Please close the servo nests of a small survey aircraft. There are three in each aircraft, so 900 a year, and one part should fit them all.

The nest is a frame of 47 × 45 mm with 2 mm corner radii, set 1 mm below the skin. The opening in the skin is larger than the frame all round, by 0.5 mm in the wing and 0.3 mm in the fin. Your part may stand out of the skin by no more than 0.3 mm. With the datum at the frame's centre line, in the plane of the servo's arm, the frame reaches from y −38 to 7. It has pilot holes for 2.2 mm tapping screws at x ±20.3, y −34.5 and 3.5.

The arm comes out through your part. It is 2 mm thick, turns about an axis 5 mm inside the frame's face at x +7.5 or −7.5, and swings 42° each way. Where it passes your part it is about 6 mm wide.

The servo's case, 30 mm long and centred in x, lies against your part and pushes outward with up to 30 N. The part meets stones and wet grass, and comes off for servo changes.

The arm decides the opening. At the outer face, 6 mm from its axis, a 42° swing moves it 6 × tan 42° = 5.4 mm, and its slanted half width adds about 4.2. From an axis at 7.5 mm it therefore reaches 17 mm from the centre. A slot 36 mm long, centred, clears it for either hand, so one part serves everywhere. The slot is 3.6 mm wide, 0.8 mm more than the arm on each side, which keeps out most grass.

The plate is 1 mm thick and lies flush with the skin. It is aluminium sheet of alloy 5754, which stands wet grass without a coating. Four screws near the corners share the 30 N.

Polycarbonate of that thickness would spring back from a stone, but between the screws it is too soft. The ends of the servo's case press with 15 N each, 5.3 mm inside screws that stand 40.6 mm apart. Less the slot, the plate is 41.4 mm wide, so I = 41.4 × 1³ / 12 = 3.45 mm⁴. With E = 2350 N/mm², a beam of that section bows by about 15 × 5.3 × (3 × 40.6² − 4 × 5.3²) / (24 × 2350 × 3.45) = 2 mm, where 0.3 mm is allowed, and the servo rocks with it. The same plate in aluminium at 70 000 N/mm² bows by less than 0.1 mm. It weighs about 5 g instead of 2.4, and a stone may dent it but won't crack it.

The screws' holes are 2.4 mm, an easy fit that leaves the frame to set the position. The outline repeats the frame's, with its 2 mm corners.

It is a flat shape with no bends, so a laser cuts it from aluminium sheet without any tool. Polycarbonate would scorch and turn brown at the edges.

CAD program (CadQuery, mm):

```python
"""Servo cover."""

import cadquery as cq

NEST_L, NEST_Y, NEST_SCREW_X, NEST_SCREW_Y, COVER_T = 47, (-38, 7), 20.3, (-34.5, 3.5), 1


def nest_screws():
    return [(x, y) for x in (-NEST_SCREW_X, NEST_SCREW_X) for y in NEST_SCREW_Y]


cover = (
    cq.Workplane("XY")
    .center(0, sum(NEST_Y) / 2)
    .rect(NEST_L, NEST_Y[1] - NEST_Y[0])
    .extrude(COVER_T)  # aluminium sheet: polycarbonate would bow too far between the screws
    .edges("|Z")
    .fillet(2)
)
cover = cover.cut(cq.Workplane("XY").slot2D(36, 3.6).extrude(COVER_T))
cover = cover.cut(cq.Workplane("XY").pushPoints(nest_screws()).circle(1.2).extrude(COVER_T))

result = cover
```
